Three trolleys run under a beam, and each drags an energy chain that needs a tray for its lower run. The chain is 70 mm wide and 20 high; its fixed end takes two M5 screws 54 mm apart, and up to 1,670 mm of chain lies flat beyond them. Chains leave to the left or the right, depending on the trolley.

The tray hangs on two flat steel bars with M8 threads, 25 mm above its underside. At two trolleys the bars are 1,350 mm apart, at the third 485 mm. Only chain, cables and hoses rest on it. We need 18 a year and would like a single spare part.

One piece should suit three places, so it carries every hole pattern. I take an 80 × 40 × 4 angle in S355. The 80 mm leg is the floor and carries the 70 mm chain with 6 mm to the upright. The 40 mm leg stiffens it and screws to the hangers. The screws' heads stand in those 6 mm: an M8 hex head is 5.3 mm high and would leave 0.7, so a chain that sways a little would land on it as it rolls down. I therefore hang the shelf on M8 screws with extra-low heads, at most 3 mm high, which leave 3 mm. Their shallow sockets take less torque than a hex head, which is enough for the light chain, and thread locker keeps them from working loose.

The upright has four 9 mm holes, at 675 and 242.5 mm to each side of the middle, for both hanger spacings. The floor has a pair of M5 holes 25 mm from each end, so the chain can start at either.

With a length of 1,700 mm, 1,675 remains beyond the screws for the 1,670 of chain. On the close hangers about 608 mm overhangs at each end, which the light chain allows. It is sawn, drilled in a jig and painted, then screwed on, so it comes off for chain changes.

The part in CadQuery (millimetres):

```python
"""Chain shelf. z runs along it from its middle, y up from its underside, x from the back of the upright across the floor."""

import cadquery as cq

SIDES = (-1, 1)


def grid(xs, ys):
    return [(x, y) for x in xs for y in ys]


def row(count, pitch):
    return [(k - (count - 1) / 2) * pitch for k in range(count)]


CLEAR = {5: 5.5, 6: 6.6, 8: 9, 10: 11, 12: 13.5, 16: 17.5, 20: 22, 24: 25}  # ISO 273 clearance holes
LINKS_W, LINKS_SIDE, LINKS_BOLT = 70, 16, 5  # an energy chain: its width, the width of its side bands, its screws
POST_X = 2750
BEAM_TIE_X = (-POST_X, -1400, -915)
SHELF_W, SHELF_H, SHELF_WALL, SHELF_LENGTH = 80, 40, 4, 1700  # an angle has its outer corner on the axis
CHAIN_SHELF_Y = 35
CHAIN_BOLT_RISE = 25  # for M8 screws with extra-low heads, at most 3 high, as the chain runs 6 from the upright
CHAIN_TIES = (BEAM_TIE_X[:2], BEAM_TIE_X[1:])  # the ties that each trolley's shelf hangs from
CHAIN_LANE_Y = 80
CHAIN_FIXED_AT = SHELF_LENGTH / 2 - 25


def band_offsets():
    """Where an energy chain's side bands and screws lie, from its middle."""
    return row(2, LINKS_W - LINKS_SIDE)


result = (
    cq.Workplane("XY")
    .polyline([
        (0, 0),
        (SHELF_W, 0),
        (SHELF_W, SHELF_WALL),
        (SHELF_WALL, SHELF_WALL),
        (SHELF_WALL, SHELF_H),
        (0, SHELF_H),
    ])
    .close()
    .extrude(SHELF_LENGTH / 2, both=True)
    .copyWorkplane(cq.Workplane("YZ"))
    .pushPoints([(CHAIN_BOLT_RISE, x - sum(ties) / 2) for ties in CHAIN_TIES for x in ties])
    .circle(CLEAR[8] / 2)
    .cutBlind(SHELF_WALL)
    .copyWorkplane(cq.Workplane("XZ"))
    .pushPoints([(CHAIN_LANE_Y - CHAIN_SHELF_Y + x, end * CHAIN_FIXED_AT) for x, end in grid(band_offsets(), SIDES)])
    .circle(LINKS_BOLT / 2)
    .cutBlind(-SHELF_WALL)
)
```
